- Closes the round service opening at the back of a robot's elbow, behind a motor.
- Housing, from the opening's centre: bore 132 mm, outer rim 164 mm across, four M5 threads on a 146 mm circle at 45°.
- A 2 mm O-ring lies in a recess round the bore's mouth.
- A sheet-metal box sits 96 mm above the centre and overhangs the cover.
- The elbow is lifted by the arm, so weight counts.
- Learners can touch it: no sharp edges or standing screw heads.
- Dust and splashes, IP54.
- Yearly need: 300.

Round, sealed and light: that points to a turned aluminium disc. A cast cover would need its own pattern, and would be turned on the same faces anyway.

A spigot 4 mm long enters the 132 mm bore with 0.15 mm of play. It only has to place the cover, not centre a gear. The flat face beside it presses the O-ring.

The disc is 162 mm across, just inside the housing's rim and well clear of the box above. It is 16 mm thick at the rim so that the M5 heads sink fully into 8 mm deep counterbores. The middle doesn't need that thickness. It is hollowed to a 4 mm skin over 120 mm, which saves π × 60² × 12 mm³, or 0.37 kg. The outer edge is rounded 6 mm for hands. The counterbores cut 3 mm into that rounding, where a plain mouth would be as keen as 60° and miss the need for no sharp edges. The mouth also dips 0.8 mm there, so a 0.5 mm chamfer set from the flat face wouldn't reach it. Each counterbore therefore gets a 90° countersink, 13 mm across at the flat face and 1.5 mm deep. It breaks the mouth by at least 0.5 mm all round and leaves no edge there keener than 100°.

The model, in CadQuery:

```python
"""Elbow rear cover."""

import cadquery as cq

CLEARANCE = {3: 3.4, 4: 4.5, 5: 5.5, 6: 6.6, 8: 9, 10: 11}
COUNTERBORE = {3: 6.5, 4: 8, 5: 10, 6: 11, 8: 15, 10: 18}
LEAD = 0.5  # lead-in chamfer of seats, spigots and turned edges
FIT = 0.03  # play of a spigot in its H7 seat, taken off the spigot
MILLED_PLAY = 0.12  # more for a seat that is too wide to bore and centres no gear

ROLL_R = 82
REAR_PILOT_D = 132
REAR_SCREW_D, REAR_SCREW_GRIP = 5, 8
REAR_SCREWS = (146 / 2, 45, 360, 4)  # radius, start angle, angle, count
REAR_T, REAR_SINK_R = 16, 6.5  # 90 degree countersinks break the counterbores' mouths, which dip into the rounded edge


def spigot(d, play=0):
    """The diameter of a spigot for a seat of diameter d."""
    return d - FIT - play


cover = (
    cq.Workplane("XY")
    .circle(ROLL_R - 1)
    .extrude(REAR_T)
    .faces(">Z").edges().fillet(6)
    .faces("<Z").edges().chamfer(LEAD)
)

# the spigot, hollow up into the cover
cover = (
    cover
    .union(cq.Workplane("XY", origin=(0, 0, -4)).circle(spigot(REAR_PILOT_D, MILLED_PLAY) / 2).extrude(4 + 12))
    .cut(cq.Workplane("XY", origin=(0, 0, -4)).circle(60).extrude(4 + 12))
    .faces("<Z").edges().chamfer(LEAD)
)

# the clearance holes, with counterbores down to the heads' seats
cover = (
    cover.faces(">Z").workplane(origin=(0, 0, 0))
    .polarArray(*REAR_SCREWS)
    .cboreHole(CLEARANCE[REAR_SCREW_D], COUNTERBORE[REAR_SCREW_D], REAR_T - REAR_SCREW_GRIP)
)

sink = cq.Solid.makeCone(0, REAR_SINK_R + 1, REAR_SINK_R + 1, pnt=cq.Vector(0, 0, REAR_T - REAR_SINK_R))
cover = cover.cut(cq.Workplane("XY").polarArray(*REAR_SCREWS).eachpoint(lambda loc: sink.moved(loc)))

result = cover
```
